Ahead of a shear, two jaws on one cross screw centre steel strip 8 to 50 mm wide, and this is the jaw on the screw's left-hand M10 x 1.5 end. From the screw's axis, the strip runs 10 mm higher; a fixed bar 7.94 mm thick, standing 22 mm upstream with its top edge 4 mm below the axis, must keep the jaw from turning, a boss on it reaches to 11 mm below the axis, and a stop's head begins 45 mm upstream. The jaw's face must move from 4 to at least 25 mm off the strip's middle, with a wall at 52 mm, the strip's sharp edge rubs it with up to 50 N, and the yearly number is 30.

The wall limits the jaw's length along the screw to 27 mm if 50 mm strip is to pass. I take 25 mm, so the face opens to 27 mm and leaves 2 mm spare on this side.

It is milled from C45, 51 mm long in the strip's direction and 30 mm high, from 10 mm below the axis to 20 mm above. The strip's edge thus meets the face 10 mm below its top and 5 mm above the thread. That upper part is hardened, because the edge would saw into soft steel; the thread below stays soft.

A groove in the underside, 8.04 mm wide and 6 mm deep, rides on the bar with 0.1 mm of play and stops the jaw from turning. The underside clears the boss by 1 mm.

The corner that meets the incoming strip has a 3 mm radius, so a tip that arrives off centre slides in.

The part in FreeCAD (millimetres):

```python
"""Rear centre jaw. Its thread is left-handed.

x = 0 is the strip's middle and +y points upstream; the screw's axis lies at y = 89, z = 50.
"""

import FreeCAD as App
import Part
from FreeCAD import Vector


def extent(pair):
    return pair[1] - pair[0]


PL8 = 7.94
PASS = 60  # height of the strip over z = 0
SHEAR_BACK_Y = 111
TIE_H = 46
CENTRE_AT = (89, 50)
CENTRE_JAW_X = (16, 41)


def block(xs, ys, zs):
    return Part.makeBox(extent(xs), extent(ys), extent(zs), Vector(xs[0], ys[0], zs[0]))


def make_front_centre_jaw():
    """It rides on the fixed bar's top edge."""
    jaw = block(CENTRE_JAW_X, (79, 130), (TIE_H - 6, PASS + 10))
    corner = Vector(CENTRE_JAW_X[0], 130, (TIE_H - 6 + PASS + 10) / 2)
    jaw = jaw.makeFillet(3, [e for e in jaw.Edges if e.CenterOfMass.distanceToPoint(corner) < 0.01])
    slot = block(CENTRE_JAW_X, (SHEAR_BACK_Y - 0.05, SHEAR_BACK_Y + PL8 + 0.05), (0, TIE_H + 0.03))
    bore = Part.makeCylinder(5, extent(CENTRE_JAW_X), Vector(CENTRE_JAW_X[0], *CENTRE_AT), Vector(1, 0, 0))
    return jaw.cut(slot).cut(bore)


part = make_front_centre_jaw()

result = part.mirror(Vector(0, 0, 0), Vector(1, 0, 0))
Part.show(result)
```
